When a climbing robot's gripper closes, it draws the handrail against two stops, one on each side of its claws. This is one of those stops. Heights are in mm from the gripper's base; x is measured along the rail and y across it, both from the gripper's middle.

- Rail: 38 wide across y, corners R2, to rest at height 89.
- Side wall below: top at height 62, x = 56 to 62.
- Bridge that props the claws' guide rods, y = ±4: its tongue reaches out to x = 60, in a notch cut 4.5 deep into the side wall from inside. The tongue's top is at height 62, and the claws' pull presses it up against the stop.
- End plates: tops at height 82, y = ±82 to ±90, with M3 threads in their outer faces at x = 57, heights 66 and 76.
- Claws and sliders move along y within x = ±50, and need 1 of clearance.
- Outward the stop may reach x = 64.

In the worst pose one edge of the rail presses on each stop with 3.8 kN. Twelve stops are used a year, in room air, and metal slides on them at every grip.

A plain beam from end plate to end plate would span 164 mm and bend under the rail. I add a post in the middle, 16 mm wide, that stands on the side wall and takes the load straight down. It also holds down the bridge's tongue.

Only the rail's edge then overhangs. It presses 17 mm from the middle, 9 mm outside the post. The weakest section lies 10 mm from the middle, in the fillet beside the post, where the bar is 10 mm wide and 7.3 mm deep. There 3.8 kN gives 3,800 × 7 / (10 × 7.3² / 6) = 300 MPa. That is over the yield of 6061, about 276 MPa; 7075 yields near 500. Fillets of R3.5 ease the corners beside the post.

At each end a 3 mm leg hangs over the end plate and takes two countersunk M3 screws. Small round reliefs in the inner corners clear the plates' edges, so the bar seats fully.

With x from 52 to 62 it clears the claws by 2 mm. It is milled lying on its side, so one cut makes the whole profile.

CAD program (build123d, mm):

```python
"""Tie bar. The rail is drawn against its top; the post hands that force to the side plate."""

from dataclasses import dataclass
from build123d import *

PITCH = {3: 0.5, 4: 0.7, 5: 0.8, 6: 1, 8: 1.25, 10: 1.5}
CLEAR = {3: 3.4, 4: 4.5, 5: 5.5, 6: 6.6}
SINK = 6.72  # head of an ISO 10642 M3 screw
BOX_W = 124
BOX_L = 180
END_PLATE_TOP = 82
SIDE_TOP = 62
BOX_X, BOX_Y = BOX_W / 2, BOX_L / 2
TIE_W, TIE_TOP, TIE_LEG_T, TIE_LEG_Z, TIE_POST_W, TIE_CORNER = 10, 89, 3, 58, 16, 3


def facing(way, at):
    """The plane at that coordinate whose normal is the way named."""
    axis = "xyz".index(way[1])
    normal = [(1 if way[0] == "+" else -1) * (i == axis) for i in range(3)]
    return Plane([at * (i == axis) for i in range(3)], x_dir=(0, 1, 0) if axis == 0 else (1, 0, 0), z_dir=normal)


@dataclass
class Holes:
    """Like holes, each at a place whose z points out of the metal."""
    places: list
    d: float
    depth: float
    kind: str = "drill"  # or tap, ream
    blind: bool = False
    sink: float = 0
    counterbore: tuple = ()

    @property
    def drill_d(self):
        return {"drill": self.d, "tap": self.d - PITCH.get(self.d, 0), "ream": round(self.d - 0.2, 1)}[self.kind]

    @property
    def drill_depth(self):
        return self.depth + {"drill": 0, "tap": 3 * PITCH.get(self.d, 0), "ream": 1}[self.kind] * self.blind


def on(way, at, points):
    """Places on a face; points are its other two coordinates, in the order x, y, z."""
    axis = "xyz".index(way[1])
    return [Location(facing(way, at).shift_origin((*p[:axis], at, *p[axis:]))) for p in points]


def drill(*groups):
    for h in groups:
        half = [(0, 0), (h.d / 2, 0), (h.d / 2, -h.depth)]
        if h.sink:
            half[1:2] = [(h.sink / 2, 0), (h.d / 2, (h.d - h.sink) / 2)]
        if h.counterbore:
            half[1:2] = [(h.counterbore[0] / 2, 0), (h.counterbore[0] / 2, -h.counterbore[1]), (h.d / 2, -h.counterbore[1])]
        if h.blind and h.kind != "drill":
            half += [(h.drill_d / 2, -h.depth), (h.drill_d / 2, -h.drill_depth)]
        half.append((0, -h.drill_depth - 0.3 * h.drill_d * h.blind))
        half = [(0, 0.5), (half[1][0], 0.5), *half[1:]]
        tool = Solid.revolve(Face(Wire.make_polygon([(r, 0, z) for r, z in half])), 360, Axis.Z)
        with Locations(*h.places):
            add(tool, mode=Mode.SUBTRACT)


TIE_SCREW_Z = (66, 76)
TIE_X = BOX_X - TIE_W / 2
TIE_END = BOX_Y + TIE_LEG_T
TIE_RELIEFS = Holes(on("+x", BOX_X, [(s * (BOX_Y - 1.2), END_PLATE_TOP - 1.2) for s in (1, -1)]), 3.5, TIE_W)  # clear the end plates' corners
TIE_BAR_HOLES = [Holes(on(way, s * TIE_END, [(TIE_X, z) for z in TIE_SCREW_Z]), CLEAR[3], TIE_LEG_T, sink=SINK) for way, s in (("+y", 1), ("-y", -1))]

with BuildPart() as bar:
    with BuildSketch(Plane.YZ.offset(BOX_X - TIE_W)) as side:
        half = [(TIE_POST_W / 2, SIDE_TOP), (TIE_POST_W / 2, END_PLATE_TOP), (BOX_Y, END_PLATE_TOP), (BOX_Y, TIE_LEG_Z), (TIE_END, TIE_LEG_Z), (TIE_END, TIE_TOP)]
        Polygon(*half, *[(-y, z) for y, z in reversed(half)], align=None)
        fillet(side.vertices().filter_by(lambda v: abs(v.X) < TIE_POST_W and abs(v.Y - END_PLATE_TOP) < 0.1), 3.5)
        fillet(side.vertices().group_by(Axis.Y)[-1], TIE_CORNER)
    extrude(amount=TIE_W)
    drill(TIE_RELIEFS, *TIE_BAR_HOLES)

result = bar.part
```
